Two steel rings, each 61 × 48 × 2.5 mm and 22 g, spin at 8,000 rpm under a small motor to keep a toy upright; this part joins them to the shaft. Measured down from the motor's nose, the 2 mm shaft ends at 21.3 mm, the rings lie between 7.8 and 12.8 mm, and a pinion pressed on the shaft backs this part at 16.8 mm. A clamp ring, 52 × 34 × 1.2 mm, lies on top of the rings and takes three 2 × 6 mm tapping screws on a 20.8 mm radius. The floor below is at 15.5 mm, raised to 14.4 mm within 13.5 mm of the axis, with a 7.1 mm hole for the shaft. When the toy falls over, the rings twist the part with about 0.5 N m, and side blows mustn't bend the shaft. We build 100,000 a year.

The rings must run true and the shaft must survive falls. The hub is therefore 16.2 mm long and sleeves the shaft from 0.6 mm under the nose to the pinion. It is 6.6 mm across at its lower end, so it clears the floor's hole by about 0.25 mm. A side blow closes that gap, and the floor then shares the load.

The rings rest on a 1.2 mm lip and are pressed over six ribs that are 0.3 mm tight. The ribs give alike, and so centre them. The rings stand 0.2 mm above the web, so the clamp bears on steel.

Six gussets above and six below the web carry the 0.5 N m to the hub; the upper ones stay inside the clamp's bore. Six 8 mm holes lighten the web.

It is moulded in acetal, which is tough enough for the crushed ribs. Bore and ring seat are cut in the same mould half, and it is filled round the axis so that it shrinks evenly.

The part in CadQuery (millimetres):

```python
"""Flywheel carrier. z = 0 is the top of the rings, which stand proud of the web, so that the clamp bears on them."""

from math import radians, tan
import cadquery as cq

DRAFT, PIVOT_DRAFT = 0.7, 0.55
RIB = 1.2
CRUSH = 0.2  # the ribs that grip a pressed peg or shaft are tight by twice the moulding tolerance
SHAFT_SEAT = (0.1, 6, 0.5)  # the bore's clearance between the ribs, their number and their diameter
LEAD = 0.3  # lead-in chamfers
PILOT_D = 1.6
BOSS_D = 4.4
MOTOR_PINION_W = 4.5
RING_BORE = 48
RING_T = 2.5
RINGS = 2
RING_Z = -14.5
CARRIER_LIP_R, CARRIER_HUB_D, HUB_GAP = 26, 6.6, 0.6  # the gap is under the motor's nose
GUSSET_OVER, GUSSET_UNDER = (16.5, 6), (22.6, 5.5)  # reach, and height at the hub from the rings' top
RING_PLAY, RING_RIBS, RING_RIB_D, RING_CRUSH = 0.5, 6, 1, 0.3
CLAMP_SCREWS = 3
CLAMP_SCREW_R = 20.8
CLAMP_GAP = 0.2
LIGHT_HOLES, LIGHT_HOLE_R, LIGHT_HOLE_D = 6, 11, 8
MOTOR_NOSE = (6.15, 1.7)
SHAFT_D = 2
SHAFT_LENGTH = 23


def lean(height, draft=DRAFT):
    """What the draft takes off a face of that height."""
    return abs(height) * tan(radians(draft))


RING_TOP = RING_Z + RINGS * RING_T
CARRIER_HUB = (MOTOR_PINION_W - SHAFT_LENGTH - RING_TOP, -MOTOR_NOSE[1] - HUB_GAP - RING_TOP)  # its ends from the rings' top


def turned(corners):
    """Revolves a section of (radius, z) corners about the z axis."""
    return cq.Workplane("XZ").polyline(corners).close().revolve(360, (0, 0, 0), (0, 1, 0))


def pilot_hole(z0, z1):
    """For a tapping screw that comes in from above at z0."""
    r, taper, lead = PILOT_D / 2, lean(z1 - z0, PIVOT_DRAFT) / 2, 0.2
    return turned([(0, z0), (r + taper + lead, z0), (r + taper, z0 - lead), (r - taper, z1), (0, z1)])


def ribbed_bore(d, z0, z1, seat, draft):
    """The seat of a shaft that is pressed in from above at z0; its mouth and ribs are chamfered."""
    play, count, rib_d = seat
    clear = (d + play) / 2
    lead = CRUSH + play / 2 + lean(z1 - z0, draft) + 0.1
    # Only the ribs grip: they have no draft, and room to spread
    room = turned([(0, z0), (clear + lean(z1 - z0, draft), z0), (clear, z1), (0, z1)])
    ribs = (
        cq.Workplane("XY", origin=(0, 0, z1))
        .polarArray((d - CRUSH + rib_d) / 2, 90, 360, count)
        .circle(rib_d / 2)
        .extrude(z0 - z1)
    )
    mouth = turned([(0, z0), (d / 2 - CRUSH + lead, z0), (d / 2 - CRUSH, z0 - lead), (0, z0 - lead)])
    return room.cut(ribs).union(mouth)


def carrier_gusset():
    """One of the ribs above and below the web that carry the gyroscopic moment to the hub. They are low where they would fan the air."""
    hub, middle = CARRIER_HUB_D / 2, -CLAMP_GAP - RIB / 2
    gusset = cq.Workplane("XY")
    for (reach, height), way in ((GUSSET_OVER, 1), (GUSSET_UNDER, -1)):
        rib = (
            cq.Workplane("XY", origin=((hub - 1 + reach) / 2, 0, middle))
            .rect(reach - hub + 1, RIB)
            .extrude(way * height - middle, taper=DRAFT)
        )
        side = (
            cq.Workplane("XZ")
            .polyline([(0, middle), (reach, middle), (reach, middle + way * RIB / 2), (hub, way * height), (0, way * height)])
            .close()
            .extrude(RIB, both=True)
        )
        gusset = gusset.union(rib.intersect(side))
    return gusset


seat, depth, top, gusset = (RING_BORE - RING_PLAY) / 2, -RINGS * RING_T, -CLAMP_GAP, carrier_gusset()

carrier = (
    turned([
        (0, top), (seat - lean(depth), top), (seat, depth), (CARRIER_LIP_R, depth), (CARRIER_LIP_R, depth - RIB),
        (seat - RIB, depth - RIB), (seat - RIB - 0.1, top - RIB), (0, top - RIB),
    ])
    .edges(cq.selectors.RadiusNthSelector(0)).fillet(0.4)
    .edges(">Z").fillet(0.5)
)

# the rings are pressed over these ribs, which give alike and so centre them
peg = (
    cq.Workplane("XY", origin=(0, 0, depth))
    .circle(RING_RIB_D / 2)
    .extrude(top - 0.3 - depth)
    .faces(">Z").chamfer(LEAD)
)
carrier = carrier.union(
    cq.Workplane("XY")
    .polarArray((RING_BORE + RING_CRUSH - RING_RIB_D) / 2, 180 / RING_RIBS, 360, RING_RIBS)
    .eachpoint(lambda loc: peg.val().moved(loc))
)

# the hub sleeves the shaft from just under the motor's nose down through the floor's hole
low, high = CARRIER_HUB
hub_r = CARRIER_HUB_D / 2 + lean(low)
carrier = carrier.union(
    turned([(0, low), (hub_r - lean(low - top), low), (hub_r, top), (hub_r - lean(high - top), high), (0, high)])
)

for k in range(LIGHT_HOLES):
    carrier = carrier.union(gusset.rotate((0, 0, 0), (0, 0, 1), k * 360 / LIGHT_HOLES))

bosses = (
    cq.Workplane("XY", origin=(0, 0, top - RIB))
    .polarArray(CLAMP_SCREW_R, 0, 360, CLAMP_SCREWS)
    .circle((BOSS_D + 0.4) / 2)
    .extrude(depth - 0.6 - (top - RIB), taper=DRAFT)
)
pilot = pilot_hole(top, depth - 0.6)
pilots = (
    cq.Workplane("XY")
    .polarArray(CLAMP_SCREW_R, 0, 360, CLAMP_SCREWS)
    .eachpoint(lambda loc: pilot.val().moved(loc))
)
carrier = carrier.union(bosses).cut(pilots)

light_holes = (
    cq.Workplane("XY", origin=(0, 0, top))
    .polarArray(LIGHT_HOLE_R, 180 / LIGHT_HOLES, 360, LIGHT_HOLES)
    .circle(LIGHT_HOLE_D / 2)
    .extrude(-RIB)
)
carrier = carrier.cut(light_holes)
carrier = carrier.cut(ribbed_bore(SHAFT_D, high, low, SHAFT_SEAT, PIVOT_DRAFT))

result = carrier
```
